This open can holds a stove's twig fire and carries its pot and legs; 20,000 are needed a year, each under 175 g and 140 mm high, with walls at 500 C and side access for a 60 mm handful of sticks. Three pot brackets, 120 degrees apart and 5.5 degrees round from the leg brackets, lie inside the wall at 64.4 mm radius, each on a 3 mm rivet 8.5 mm below the rim, with a 1 mm upright plate 7 mm aside that must not turn, and each takes 17 N, 28 mm outside the wall. Under the floor, each leg bracket has a 3 mm rivet at 53 mm radius, a 2.5 mm peg 4 mm further in and 5.2 mm aside, and a tongue leaning 42 degrees against the lower edge, while folded legs' heels rise 2.5 mm above the underside at 22 mm radius.

The mass limit points to titanium: in 0.6 mm sheet the can weighs about 155 g, where stainless steel would weigh about 270 g. It is drawn in two steps with an anneal, since the blank is 2.2 times the 130 mm cup, and pierced afterwards.

The can is 124 mm high. A bead 2 mm deep, 21 mm under the rim, stiffens the open end below the brackets. Notches 1.1 mm wide and 0.5 mm deep in the rim take the upright plates, so a bracket cannot turn on its single rivet.

The window is 73 x 70 mm, with its sill 22 mm up to hold the embers. The lower edge has a 4 mm radius, on which the leg brackets' tongues lie. The floor's middle is raised 2.5 mm to meet the folded heels. Air enters through 17 holes of 8.5 mm, and 2.7 mm holes take the pegs.

The part in OpenSCAD (millimetres):

```openscad
// Firebox.

$fn = 96;

WALL = 0.6;
ARM_T = 1.0;
RIVET_HOLE = 3.1;
SPRING_GAP = 0.8;
BOX_R = 65;
BOX_H = 124;
BOX_CORNER = 4;
BEAD_DROP = 21;
BEAD_DEPTH = 2;
BEAD_ROOT = 1.5;
BEAD_BLEND = 5;
BEAD_FLANK = acos(1 - BEAD_DEPTH / (BEAD_ROOT + BEAD_BLEND));
CUP_H = BOX_H + 2 * (BEAD_ROOT + BEAD_BLEND) * (BEAD_FLANK * PI / 180 - sin(BEAD_FLANK));  // before the bead takes up wall
WINDOW_W = 73;
WINDOW_H = 70;
WINDOW_CORNER = 7;
SILL = 22;
// the floor's raised middle
CROWN_H = 2.5;
CROWN_TOP = 30;
CROWN_FOOT = 44;
CROWN_BLEND = 10;
AIR_D = 8.5;
OUTER_RING = 53;
OUTER_COUNT = 12;  // every fourth place takes a leg's rivet
INNER_RING = 22.5;
INNER_COUNT = 8;
LEG_ANGLES = [90, 210, 330];
ARM_ANGLES = [for (angle = LEG_ANGLES) angle + 5.5];  // of the wall rivets: each arm then stands over a leg
WALL_RIVET_DROP = 8.5;
// a notch in the rim takes each bracket's shoulder, so that it can't turn on its rivet
KEY_W = 1.1;
KEY_DEPTH = 0.5;
ARM_SIDE = 4.7;
LUG_SIDE = ARM_SIDE + ARM_T + SPRING_GAP;
LEG_PIVOT_R = 58.5;
PEG_HOLE = 2.7;
PEG_AT = [-9.5, -5.2];

ARC_STEP = 15;  // degrees to a facet, in the profile's small arcs
HOLE_FN = 32;
eps = 0.01;

function polar(radius, angle) = radius * [cos(angle), sin(angle)];

function arc(centre, radius, start, end) =
    let (n = ceil(abs(end - start) / ARC_STEP))
    [for (i = [0:n]) centre + polar(radius, start + (end - start) * i / n)];

function reverse(points) = [for (i = [len(points) - 1:-1:0]) points[i]];

// The air holes, and each leg bracket's rivet and peg.
module floor_holes() {
    for (i = [0:OUTER_COUNT - 1])
        translate(polar(OUTER_RING, LEG_ANGLES[0] + 360 * i / OUTER_COUNT))
            circle(d = i % (OUTER_COUNT / len(LEG_ANGLES)) == 0 ? RIVET_HOLE : AIR_D, $fn = HOLE_FN);
    for (i = [0:INNER_COUNT - 1])
        translate(polar(INNER_RING, 360 * (i + 0.5) / INNER_COUNT))
            circle(d = AIR_D, $fn = HOLE_FN);
    for (a = LEG_ANGLES)
        rotate(a)
            translate([LEG_PIVOT_R, 0] + PEG_AT)
                circle(d = PEG_HOLE, $fn = HOLE_FN);
}

// The firebox's outside (inset 0) or inside (inset WALL) in half section, from the axis to the rim.
function firebox_profile(inset, bead) =
    let (
        r = BOX_R - inset,
        z = BOX_H - BEAD_DROP,
        top = bead ? BOX_H : CUP_H,
        slope = atan2(CROWN_H, CROWN_FOOT - CROWN_TOP),
        reach = CROWN_BLEND * tan(slope / 2),
        top_x = CROWN_TOP - reach,
        foot_x = CROWN_FOOT + reach,
        half = (BEAD_ROOT + BEAD_BLEND) * sin(BEAD_FLANK),
        blend_x = BOX_R - BEAD_BLEND,
        root_x = blend_x + (BEAD_ROOT + BEAD_BLEND) * cos(BEAD_FLANK),
        root = arc([root_x, z], BEAD_ROOT + inset, 180 + BEAD_FLANK, 180 - BEAD_FLANK)
    )
    concat(
        [[0, CROWN_H + inset]],
        arc([top_x, CROWN_H - CROWN_BLEND], CROWN_BLEND + inset, 90, 90 - slope),
        arc([foot_x, CROWN_BLEND], CROWN_BLEND - inset, 270 - slope, 270),
        arc([BOX_R - BOX_CORNER, BOX_CORNER], BOX_CORNER - inset, 270, 360),
        bead ? concat(
            arc([blend_x, z - half], BEAD_BLEND - inset, 0, BEAD_FLANK),
            [for (i = [1:len(root) - 2]) root[i]],  // the blends hold its ends
            arc([blend_x, z + half], BEAD_BLEND - inset, -BEAD_FLANK, 0)
        ) : [],
        [[r, top]]
    );

bead = true;

outside = firebox_profile(0, bead);
inside = firebox_profile(WALL, bead);

difference() {
    rotate_extrude()
        polygon(concat(outside, reverse(inside)));

    union() {
        // feed window
        translate([0, 0, SILL + WINDOW_H / 2])
            rotate([90, 0, 0])
                linear_extrude(BOX_R + eps)
                    offset(r = WINDOW_CORNER, $fn = 48)
                        square([WINDOW_W - 2 * WINDOW_CORNER, WINDOW_H - 2 * WINDOW_CORNER], center = true);

        // grate
        translate([0, 0, -eps])
            linear_extrude(CROWN_H + WALL + 2 * eps)
                floor_holes();

        for (angle = ARM_ANGLES)  // rivet hole and notch for each arm bracket
            translate([0, 0, bead ? BOX_H : CUP_H])
                rotate([90, 0, angle + 90])
                    linear_extrude(BOX_R + eps) {
                        translate([0, -WALL_RIVET_DROP])
                            circle(d = RIVET_HOLE, $fn = HOLE_FN);
                        translate([-LUG_SIDE - ARM_T / 2, 0])
                            square([KEY_W, 2 * KEY_DEPTH], center = true);
                    }
    }
}
```
